Our robot rests with its body leaning back 5°, on a swivel castor under the battery box. The castor's swivel axis must stand upright in that position, or the castor will not trail freely. Please design the piece between box and castor.

Datum: the castor's swivel axis, at the top of its level plate. The plate is 72 × 58 mm and 2.5 mm thick, with four 6.6 mm holes at 56 mm along by 42 mm across. On the axis, the underside of the box is 21.7 mm above the plate, rising 5° toward the front. The box floor is 2 mm aluminium with two 6.6 mm holes on the centreline, 26 mm before and behind the axis. Screws can be put in from inside the box and from below the castor.

It carries about 95 N at rest and up to the castor's 600 N rating. One a year.

The lean calls for a wedge, and a solid one is simplest for a single piece: 6061 flat bar, 80 × 60 mm, with its top sawn at 5°. It is 18.2 mm high at the back and 25.2 mm at the front, and covers the whole castor plate.

A solid block also gives every screw its own thread, so no nuts are needed in places a spanner can't reach. Four M6 holes are tapped from below for the castor. Two come from the sloping face for the box, square to that face so that the screw heads sit flat.

All have 12 mm of thread in holes 15 mm deep. Even at the low end the drill point leaves over 2 mm of metal. The upper pair lies on the centreline and the lower holes 21 mm to either side, so they pass without meeting. At 600 N the block itself is hardly stressed.

The model, in CadQuery:

```python
"""Tail block."""

import math

import cadquery as cq

LEAN = 5  # at rest the body leans back on its tail castor
TRAY_LOW = 27
BATTERY_X = -220.5
WEDGE_L, WEDGE_W, WEDGE_SCREWS = 80, 60, 26  # the tail castor's block under the box
TYRE_D = 200
CASTOR_H = 86  # total height, floor to plate top
CASTOR_HX = 56  # bolt holes apart, along the plate's length
CASTOR_HY = 42  # bolt holes apart, along its width
SIDES = (-1, 1)


def grid(pitch_x, pitch_y):
    return [(i * pitch_x / 2, j * pitch_y / 2) for i in SIDES for j in SIDES]


BODY = cq.Location((0, 0, TYRE_D / 2), (0, 1, 0), -LEAN)
TAIL = (BODY * cq.Location((BATTERY_X, 0, TRAY_LOW))).toTuple()[0]
WEDGE_H = TAIL[2] - CASTOR_H


def blind(d, deep, thread, thread_deep):
    """A drilled hole with its point, going down from the origin; a thread is drawn at its full size."""
    return (
        cq.Workplane("XZ")
        .polyline([
            (0, 0),
            (thread / 2, 0),
            (thread / 2, -thread_deep),
            (d / 2, -thread_deep),
            (d / 2, -deep),
            (0, -deep - 0.3 * d),
        ])
        .close()
        .revolve(360, (0, 0), (0, 1))
    )


WEDGE_SLOPE = cq.Location((0, 0, WEDGE_H), (0, 1, 0), -LEAN)  # keeps the swivel upright while the body leans
WEDGE_TAPS = [cq.Location((x, y, 0), (1, 0, 0), 180) for x, y in grid(CASTOR_HX, CASTOR_HY)] + [
    WEDGE_SLOPE * cq.Location((s * WEDGE_SCREWS, 0, 0)) for s in SIDES
]
WEDGE_THREAD = (5, 15, 6, 12)

rise = WEDGE_L / 2 * math.tan(math.radians(LEAN))
block = (
    cq.Workplane("XZ")
    .polyline([
        (-WEDGE_L / 2, 0),
        (WEDGE_L / 2, 0),
        (WEDGE_L / 2, WEDGE_H + rise),
        (-WEDGE_L / 2, WEDGE_H - rise),
    ])
    .close()
    .extrude(WEDGE_W / 2, both=True)
)
tap = blind(*WEDGE_THREAD).val()
for place in WEDGE_TAPS:
    block = block.cut(cq.Workplane(obj=tap.moved(place)))

result = block
```
